Please design the gear that drives the left plate of a robot's upper arm. A second gear drives the right plate from the same countershaft, so the teeth must keep an exact angle to the plate.

Measure from the plate's inner face, toward the arm's middle. The plate is 3 mm aluminium with a 24 mm bore on the axis, and may be drilled. The pinion has 18 teeth of module 1.25, 20°, at a centre distance of 56.25 mm, and lies from 0.5 to 10.5 mm. The reduction is 4 to 1. The axis is a 12 mm shaft that must turn with the gear; it has a flat from 8 to 17 mm. On the plate's far side, a ball bearing's inner ring begins at -6.1 mm. A spacer on the shaft begins at 17 mm.

One gear may have to carry the whole 26 N m. The teeth are greased and run in a dry room. 150 a year.

Four to one on 18 teeth makes 72 teeth, 92.5 mm over the tips. The gear is 8 mm wide, of which 7.5 mm meets the pinion. The whole torque gives 26 / 0.045 = 578 N, or about 578 / (7.5 x 1.25 x 0.43) = 143 MPa at the tooth root. Bar of 42CrMo4, tempered before cutting, carries that, and the hobbed teeth aren't distorted by later hardening.

A 24 mm pilot centres the gear in the plate. Four M3 threads on a 58 mm circle hold it, and a 4 mm dowel at 37.5 mm radius, in line with a tooth, keeps the angle. Its hole is reamed through gear and plate together.

Four pockets, 5.5 mm deep, take out weight on the plate's side and leave 10 mm spokes for the screws and the dowel.

A 15 mm nose ends 0.1 mm short of the bearing. On the other side a 26 mm hub reaches to 16.8 mm, with an M4 set screw for the shaft's flat.

The model, in CadQuery:

```python
"""Left shoulder gear."""

import math
import cadquery as cq

LEAD = 0.5  # lead-in chamfer
SEAT = 0.02  # a seat under its bush, dowel or needle cup (N6)
PLAY = 0.2  # end play of what turns on a shaft
SHAFT_D = 12
DOWEL_D = 4
BELT_W = 10
PULLEY_SPARE = 3  # a pulley's width over its belt's
PULLEY_W = BELT_W + PULLEY_SPARE
HUB_COLLAR_L = 1
CHEEK_Y = 82
GEAR_MODULE = 1.25
GEAR_T = 72
BACKLASH = 0.08
GEAR_W, GEAR_PILOT, GEAR_NOSE, GEAR_PCD, GEAR_HUB = 8, 24, 15, 58, 26
GEAR_POCKET, GEAR_SPOKE, GEAR_WEB, GEAR_DOWEL = (16, 39.5), 10, 2.5, 37.5  # on the side toward the arm plate
PLATE_T = 3
UPPER_Y = 76
FORE_Y = 45
FORE_BELT_Y = 35.5
TRACK = PULLEY_W + HUB_COLLAR_L  # from belt to belt on a double pulley
ARM_BELT_Y = FORE_BELT_Y - TRACK
DRIVE_BELT_Y = ARM_BELT_Y - TRACK
IDLER_ENDS = (PLAY / 2 - DRIVE_BELT_Y - TRACK / 2, FORE_Y - PLAY - FORE_BELT_Y + TRACK / 2)  # from the collar between its pulleys
SPACER_L = 28


def sin(a):
    return math.sin(math.radians(a))


def cos(a):
    return math.cos(math.radians(a))


def toward(at, length, way):
    return at[0] + length * cos(way), at[1] + length * sin(way)


def half_tooth(teeth, module, r, backlash):
    """Half an involute tooth's angle at radius r; 20 degree pressure angle."""
    pitch = module * teeth / 2
    involute = lambda at: (lambda a: math.tan(a) - a)(math.acos(min(1, pitch * cos(20) / at)))
    return math.degrees((math.pi * module / 2 - backlash) / (2 * pitch) + involute(pitch) - involute(r))


def tooth_gaps(teeth):
    """The gaps of a spur gear that has a tooth on x."""
    root, tip = GEAR_MODULE * (teeth / 2 - 1.25), GEAR_MODULE * (teeth / 2 + 1.3)
    middle = (root + tip) / 2
    at = lambda r, s: toward((0, 0), r, s * (180 / teeth - half_tooth(teeth, GEAR_MODULE, r, BACKLASH)))
    gap = (
        cq.Workplane("XY")
        .moveTo(*at(root, -1))
        .threePointArc(at(middle, -1), at(tip, -1))
        .lineTo(*at(tip, 1))
        .threePointArc(at(middle, 1), at(root, 1))
        .close()
        .extrude(GEAR_W)
        .val()
    )
    return cq.Workplane("XY").polarArray(0, 180 / teeth, 360, teeth).eachpoint(lambda loc: gap.moved(loc))


def gear_blank(hub):
    """z = 0 lies on the arm plate, and the pilot passes through it."""
    nose = UPPER_Y - CHEEK_Y
    top = GEAR_W + hub
    bore, pilot, rim = SHAFT_D / 2, GEAR_PILOT / 2, GEAR_MODULE * (GEAR_T + 2) / 2
    return (
        cq.Workplane("XZ")
        .polyline([
            (bore + LEAD, nose),
            (GEAR_NOSE / 2, nose),
            (GEAR_NOSE / 2, -PLATE_T),
            (pilot - LEAD, -PLATE_T),
            (pilot, -PLATE_T + LEAD),
            (pilot, 0),
            (rim, 0),
            (rim, GEAR_W),
            (GEAR_HUB / 2, GEAR_W),
            (GEAR_HUB / 2, top),
            (bore + LEAD, top),
            (bore, top - LEAD),
            (bore, nose + LEAD),
        ])
        .close()
        .revolve(360, (0, 0), (0, 1))
    )


def gear_pockets():
    return (
        cq.Sketch()
        .circle(GEAR_POCKET[1])
        .circle(GEAR_POCKET[0], mode="s")
        .rect(4 * GEAR_POCKET[1], GEAR_SPOKE, mode="s")
        .rect(GEAR_SPOKE, 4 * GEAR_POCKET[1], mode="s")
        .reset()
        .vertices()
        .fillet(5.5)
        .reset()
    )


WHEEL_EDGE = DRIVE_BELT_Y + TRACK / 2 + IDLER_ENDS[1] + PLAY  # where the wrist wheels end on the shoulder shaft
GEAR_HUB_L = UPPER_Y - GEAR_W - WHEEL_EDGE - SPACER_L - PLAY
hub = GEAR_HUB_L

pockets = cq.Workplane("XY").placeSketch(gear_pockets()).extrude(GEAR_W - GEAR_WEB)
screw_holes = cq.Workplane("XY").polarArray(GEAR_PCD / 2, 0, 360, 4).circle(3 / 2).extrude(GEAR_W)
dowel_hole = cq.Workplane("XY").center(GEAR_DOWEL, 0).circle((DOWEL_D - SEAT) / 2).extrude(GEAR_W)
set_screw_hole = cq.Workplane("XZ").center(0, GEAR_W + hub / 2).circle(4 / 2).extrude(GEAR_HUB)

result = (
    gear_blank(hub)
    .cut(pockets)
    .cut(tooth_gaps(GEAR_T))
    .cut(screw_holes)
    .cut(dowel_hole)
    .cut(set_screw_hole)
)
```
